- Closes the magnetic circuit behind the magnets of a small outrunner motor, and holds them against their own spin.
- Twelve arc magnets of 0.045 g stand inside it, each 25° wide and 3 mm high. Their outer faces lie on a radius of 6.85 mm, their inner faces on 6.15 mm.
- Datum: the magnets' lower edge. The bell's rim rests on the ring at 3.6 mm, and its spigot, 13.70 mm across, reaches inside.
- Expected field at the magnets' inner faces: 1.26 T. The ring should not saturate.
- Free speed 73,700 rpm. The ring must run true.
- Outside diameter at most 17 mm; light, since it is spun up and braked all the time.
- Dry air with some dust. 12,000 a year.

Wall thickness is the real decision. Half of each magnet's flux turns sideways through the ring. At the inner faces, half a magnet is 1.34 mm wide and 3 mm high, so a 0.88 mm wall carries 1.26 x 1.34 x 3 / (0.88 x 3.6) = 1.6 T. That is close to where soft steel begins to saturate; a 0.6 mm wall would need 2.3 T. The outside becomes 15.5 mm.

Strength isn't critical. At free speed a magnet presses outward with 0.000045 x 0.0065 x 7,718² = 17 N, which twelve magnets turn into about 11 MPa of hoop stress. The ring's own spin adds 7,850 x (7,718 x 0.0073)² = 25 MPa.

The bore is 13.74 mm, which leaves 0.02 mm all round for adhesive at the magnets and the spigot.

Free-cutting steel is magnetic and turns cleanly. The ring is bored and turned from tube in one holding, so both faces run true, and plated against rust. The two outer edges have 0.1 mm chamfers; the bore's edges are drawn sharp and need only deburring.

The part in build123d (millimetres):

```python
"""Flux ring."""

from build123d import *

STATOR_D = 12
AIR_GAP = 0.15
MAGNET_T = 0.7
GLUE = 0.04
BELL_D = 15.5
RING_H = 3.6
RING_BORE = STATOR_D + 2 * (AIR_GAP + MAGNET_T) + GLUE
BOTTOM = (Align.CENTER, Align.CENTER, Align.MIN)
outside = BELL_D
bore = RING_BORE
height = RING_H
edge = 0.1

with BuildPart() as body:
    Cylinder(outside / 2, height, align=BOTTOM)
    if edge:
        chamfer(body.edges().filter_by(GeomType.CIRCLE), edge)
    Hole(bore / 2)

result = body.part
```
